- Locks the body shell of a model car onto a post. Pulled out and refitted by hand at every battery change.
- Post: nylon, 8 mm across, with a 1.8 mm hole through its centre.
- Shell: its top lies 0.8 mm below the hole's centre, round the post.
- The post ends 7 to 8 mm above the hole.
- Upward pull: about 10 N, from a shell of some 0.1 kg in a hard landing.
- It must not shake out, and must give fingers or a hook something to pull.
- Rain and mud.
- Two per car, 6,000 a year.

One piece of 1.6 mm spring steel wire does the whole job. A straight leg, 18 mm long, passes through the post's hole and lies on the shell, so the 10 N pull loads it in shear across the post.

The second leg stops it shaking out. It curves round the outside of the post at a centreline radius of (8 + 1.6)/2 = 4.8 mm, so it lies against the post without strain once home. On each side of the curve it dips to 0.1 mm from the straight leg. To come off, the dip must open by about 3 mm.

The legs meet in a round loop, which adds length that can flex and leaves a 4.2 mm hole to pull by. The free end turns out at 30° for 5 mm and guides the clip onto the post. Every bend lies in one plane, which suits a wire bender. The steel is bare, so it needs a wipe of oil after rain.

CAD program (FreeCAD, mm):

```python
"""Body clip. The post stands at the origin."""

from math import acos, copysign, cos, degrees, radians, sin
import FreeCAD as App
import Part
from FreeCAD import Vector

POST_D = 8
CLIP_D, CLIP_LEG, CLIP_TAIL, CLIP_EYE, CLIP_BEND = 1.6, 18, 5, 2.9, 1.8


def clip_path():
    """The clip's wire after its straight leg, as bends of (angle, radius)."""
    eye = degrees(acos((CLIP_D / 2 + 0.05 + CLIP_BEND) / (CLIP_EYE + CLIP_BEND)))
    grip = (POST_D + CLIP_D) / 2
    waist = degrees(acos((CLIP_D + 0.1 + CLIP_BEND) / (grip + CLIP_BEND)))
    return [(-eye, CLIP_BEND), (180 + 2 * eye, CLIP_EYE), (-eye - waist, CLIP_BEND), (2 * waist, grip), (-waist - 30, CLIP_BEND)]


def clip_start():
    (angle, grip), (_, bend) = clip_path()[3], clip_path()[2]
    return CLIP_LEG - (grip + bend) * sin(radians(angle / 2))


def bend_point(start, heading, radius, angle):
    """The point reached from start after turning by angle (positive is left)."""
    r = copysign(radius, angle)
    a, b = radians(heading), radians(heading + angle)
    return start + Vector(r * (sin(b) - sin(a)), r * (cos(a) - cos(b)), 0)


start = Vector(clip_start(), 0, 0)
point, heading = start - Vector(CLIP_LEG, 0, 0), 180
edges = [Part.LineSegment(start, point).toShape()]
for angle, radius in clip_path():
    middle = bend_point(point, heading, radius, angle / 2)
    end = bend_point(point, heading, radius, angle)
    edges.append(Part.Arc(point, middle, end).toShape())
    point = end
    heading += angle
tail = Vector(CLIP_TAIL * cos(radians(heading)), CLIP_TAIL * sin(radians(heading)), 0)
edges.append(Part.LineSegment(point, point + tail).toShape())
path = Part.Wire(edges)

profile = Part.Wire(Part.Circle(start, Vector(1, 0, 0), CLIP_D / 2).toShape())
result = path.makePipeShell([profile], True, False)
Part.show(result)
```
